Shut the front of a four-pole, 63 A, 415 V contactor and contain its arcs. Datum: centre of the housing's top face, which is 95 mm wide, z outward. Pole rooms 20 mm wide lie at x ±11.75 and ±35.25.

- At both ends of each room a copper contact, top at z -24, must be held down near y ±30.
- Three steel arc plates per end, 1 mm thick, undersides at z -21.4, -18.4 and -15.4, hang from your part. Their prongs, 12.92 mm apart, span y 29 to 31.
- A carrier, 89.5 x 9.5 mm, passes through the middle. Its front edge is at z 9.5 and moves 8 mm inward. Windows through it, for the moving contacts, end 8.5 mm behind that edge; two sockets in the edge, at x -5.5 and -35.5, are 6.5 mm deep. Hollows in its flanks, 3.5 mm deep, lie 2.5 to 6.5 mm behind the edge; notches in the edge, at x ±24.5 and 3 mm deep, open into them.
- Housing screw bosses: (0, ±17), for 2.9 mm tapping screws with 5.5 mm heads.
- Shroud tabs, 3 x 3.6 x 1.5 mm high, lie at (±23.5, ±31.5). The shrouds themselves start at y ±31.6.
- One auxiliary block sits at z 10, x -5.5. Its hooks, 5 mm wide, catch 2.5 mm below that face and reach y ±24.1.

Hot gas must leave at the ends, never the front. 500 a year.

Arc gas, live metal and a moving carrier meet here, so I mould the cover in flame-retardant, glass-filled PA6 with 2.5 mm walls.

Eight tongues reach down to z -24, where they shut the pole rooms and hold the contacts. Notches leave each tongue a 13 mm waist, which the plates' prongs grip by 0.08 mm. Two 2 mm slots through each tongue let gas out at the ends.

The carrier's slot leaves 0.3 mm a side at its inner end and 0.14 mm at the front, where draft narrows it. Skirts 1.6 mm thick run in to z -8. With the carrier fully in, its front edge is at z 1.5 and its windows end at z -7, so the skirts and slot still lap 8.5 mm of carrier. The hollows in its flanks take 4 mm of that, which leaves 4.5 mm of close gap, and only 2 mm behind its sockets and where its notches open into the hollows. That throttles the gas and does not seal it: a breaking test must show that no hot gas reaches the front.

The hook seats are blind, with a 1.5 mm floor, for the same reason. A side tunnel lets a blade free each hook. Two slides form the tunnels and the plate notches; the rest draws straight.

The part in CadQuery (millimetres):

```python
"""Generator arc cover. Here z counts from the face of the contactor's mounting rail: the brief's datum, the housing's top face, lies at z 106."""

import math
import cadquery as cq

DRAFT, SHUT_OFF = 0.5, 3  # lean of moulded faces, and of those beside which the mould's halves shut
MAIN_CLAMP_T = 2
PLAY = 0.2
CONTACTOR_W = 96
CASE_WALL = 2.5
POLE_PITCH = 23.5
POLE_ROOM = 19.5
POLES = [POLE_PITCH * (n - 1.5) for n in range(4)]
DECK_TOP = 77.5
HOUSING_TOP = 106
COVER_TOP = 116
COVER_L = 63
COVER_SCREW_Y, COVER_SCREW_Z = 17, 108.5
CONTACT_GAP = 5.5
CONTACT_T = 2.5
TIP_T = 1.5
CONTACT_Z = DECK_TOP + MAIN_CLAMP_T
BRIDGE_Z = CONTACT_Z + CONTACT_T + 2 * TIP_T + CONTACT_GAP
ARC_PLATES = [84.6 + 3 * n for n in range(3)]
ARC_PLATE_T = 1
TONGUE_WAIST = 13
SKIRT_Z = 98
SKIRT_T = 1.6
HOOK_SEAT = (5.2, 2.6)
HOOK_SEAT_Z = 110.8
SHROUD_TAB, SHROUD_TAB_T = (3, 3.6), 1.5
CARRIER_W = 89.5
CARRIER_T = 9.5
AUX_X = -5.5
AUX_L = 47
SIDES = (1, -1)


def level(z):
    return cq.Workplane("XY", origin=(0, 0, z))


def arc_cover():
    """Its tongues shut the arc rooms, carry the arc plates and hold the fixed contacts down. Its skirts lap the carrier over the whole stroke."""
    w, l, ceiling, slot = CONTACTOR_W - 1, COVER_L, COVER_TOP - CASE_WALL, CARRIER_T / 2 + 0.3
    screws = [(0, side * COVER_SCREW_Y) for side in SIDES]

    cover = (
        level(HOUSING_TOP)
        .placeSketch(cq.Sketch().rect(w, l).vertices().fillet(1))
        .extrude(COVER_TOP - HOUSING_TOP, taper=1)
        .faces(">Z").edges().chamfer(0.5)
    )

    room_start, room_end = slot + SKIRT_T, l / 2 - CASE_WALL
    room = (
        cq.Workplane("XY")
        .placeSketch(cq.Sketch().rect(POLE_ROOM + 0.5, room_end - room_start).vertices().fillet(1.2))
        .extrude(ceiling - HOUSING_TOP, taper=1)
        .faces(">Z").edges().fillet(0.8)
        .val()
    )
    cover = cover.cut(
        level(HOUSING_TOP)
        .rarray(POLE_PITCH, room_start + room_end, 4, 2)
        .eachpoint(lambda loc: room.moved(loc), True)
    )

    skirts = (
        level(HOUSING_TOP)
        .rarray(POLE_PITCH, 1, 4, 1)
        .rect(POLE_ROOM, 2 * (slot + SKIRT_T))
        .extrude(SKIRT_Z - HOUSING_TOP, taper=DRAFT)
    )
    tongues = (
        level(HOUSING_TOP)
        .rarray(POLE_PITCH, l - CASE_WALL, 4, 2)
        .rect(POLE_ROOM, CASE_WALL)
        .extrude(CONTACT_Z + CONTACT_T - HOUSING_TOP, taper=DRAFT)
    )
    cover = cover.union(skirts).union(tongues)

    plate_notches = (
        cq.Workplane("XZ")
        .pushPoints([
            (x + a * (TONGUE_WAIST + POLE_ROOM) / 4, z + (ARC_PLATE_T + 0.05) / 2)
            for x in POLES for a in SIDES for z in ARC_PLATES
        ])
        .rect((POLE_ROOM - TONGUE_WAIST) / 2, ARC_PLATE_T + 0.05)
        .extrude(l, both=True)
    )
    tab_notches = (
        level(HOUSING_TOP)
        .rarray(2 * POLE_PITCH, l, 2, 2)
        .rect(SHROUD_TAB[0] + 2 * PLAY, SHROUD_TAB[1] + 2 * PLAY)
        .extrude(SHROUD_TAB_T + PLAY, taper=SHUT_OFF)
    )
    vents = (
        level(CONTACT_Z + CONTACT_T)
        .pushPoints([(x + step, 0) for x in POLES for step in (-3, 3)])
        .rect(2, l + 2)
        .extrude(BRIDGE_Z + 4 - CONTACT_Z - CONTACT_T, taper=DRAFT)
    )
    cover = cover.cut(plate_notches).cut(tab_notches).cut(vents)

    # Blind seats for the auxiliary block's hooks
    block_start, block_end = AUX_L / 2 - 4.2, l / 2 - 1
    cover = cover.union(
        level(ceiling)
        .pushPoints([(AUX_X, side * (block_start + block_end) / 2) for side in SIDES])
        .rect(8.4, block_end - block_start)
        .extrude(HOOK_SEAT_Z - 1.5 - ceiling, taper=1)
    )
    # Tunnels through which a blade frees the hooks, widest at the outside
    tunnel_l = l / 2 - (AUX_L / 2 - HOOK_SEAT[1])
    flare = 2 * tunnel_l * math.tan(math.radians(DRAFT))
    for side in SIDES:
        cover = cover.cut(
            cq.Workplane("XZ", origin=(0, side * l / 2, 0))
            .center(AUX_X, (HOOK_SEAT_Z + ceiling) / 2)
            .rect(HOOK_SEAT[0] + flare, ceiling - HOOK_SEAT_Z + flare)
            .extrude(side * tunnel_l, taper=DRAFT)
        )
    cover = cover.cut(
        level(ceiling)
        .pushPoints([(AUX_X, side * (AUX_L - HOOK_SEAT[1]) / 2) for side in SIDES])
        .rect(*HOOK_SEAT)
        .extrude(COVER_TOP - ceiling)
    )

    # Screw bosses and their stepped holes
    cover = (
        cover
        .union(level(ceiling).pushPoints(screws).circle(9 / 2).extrude(HOUSING_TOP - ceiling, taper=1))
        .cut(level(COVER_TOP).pushPoints(screws).circle(6.2 / 2).extrude(COVER_SCREW_Z - COVER_TOP, taper=1))
        .cut(level(HOUSING_TOP).pushPoints(screws).circle(3.2 / 2).extrude(COVER_SCREW_Z - HOUSING_TOP))
    )

    # Opening for the carrier
    cover = cover.cut(
        level(SKIRT_Z).rect(CARRIER_W + 0.6, 2 * slot).extrude(COVER_TOP - SKIRT_Z, taper=DRAFT)
    )

    # Key recesses, and the edges of the marker fields
    keys = [(a * x, b * 9) for x in (19, 30) for a in SIDES for b in SIDES]
    cover = (
        cover
        .cut(level(COVER_TOP).pushPoints(keys).rect(3, 1.4).extrude(-1))
        .cut(level(COVER_TOP).pushPoints([(0, -15.5), (0, 26)]).rect(w, 0.6).extrude(-0.4))
        .cut(level(COVER_TOP).center(POLE_PITCH + 1, (13 + 26) / 2).rect(0.6, 26 - 13).extrude(-0.4))
    )
    return cover


result = arc_cover()
```
